We need a shelf for the wash tank at the outer end of the infeed, 40 a year.

Let x run outward from the end face of the infeed's legs and y sideways from the frame's middle. The frame is 340 mm wide. Two brackets, 6 mm thick, support the shelf from below at y ±146, from x 6 to 270.

The tank stands loose at x 5 to 255 and y ±140, and weighs an estimated 17 kg when filled. A brush in it presses up against the belt, so the tank can't be lifted. Once a day someone slides it out sideways by its front handle, and pushes it back. It must not be pushed off the outer end, and the brush must not sink away from the belt. Water and softened glue drip down.

The tank leaves sideways and can't be lifted, so both sides of the shelf are flat and open. Only the outer end has a lip. It stands 30 mm high, measured from the underside, and its inner face is 11 mm from the tank. That also keeps the tank clear of the 4 mm bend radius.

Sag sets the thickness, because the brush goes down with the shelf. Between the brackets, 292 mm apart, 17 kg or 167 N bends a 4 mm plate by 5 x 167 x 292³ / (384 x 210,000 x 1,440) = 0.18 mm. A 2 mm sheet would give eight times as much, 1.4 mm.

The plate is S235, 270 mm long and as wide as the frame, 340 mm, which leaves 30 mm beside the tank. It is laser-cut and bent once. It has no holes, as it is welded to the brackets.

The part in CadQuery (millimetres):

```python
"""Shelf, drawn where it stands in the machine: the end face of the infeed's legs is at x = 1230,
the frame's middle at y = 300, and the floor at z = 0.
"""

import cadquery as cq

INFEED_L = 1230
INFEED_FRONT = 130
INFEED_REAR = 470
SHELF_Z = 494
SHELF_T = 4
SHELF_END = 1500

z = SHELF_Z - SHELF_T
radius = SHELF_T
reach = radius + SHELF_T

result = (
    cq.Workplane("XZ", origin=(0, INFEED_FRONT, 0))
    .moveTo(INFEED_L, z)
    .lineTo(SHELF_END - reach, z)
    .tangentArcPoint((SHELF_END, z + reach), relative=False)
    .lineTo(SHELF_END, z + 30)
    .lineTo(SHELF_END - SHELF_T, z + 30)
    .lineTo(SHELF_END - SHELF_T, z + reach)
    .tangentArcPoint((SHELF_END - reach, SHELF_Z), relative=False)
    .lineTo(INFEED_L, SHELF_Z)
    .close()
    .extrude(INFEED_FRONT - INFEED_REAR)
)
```
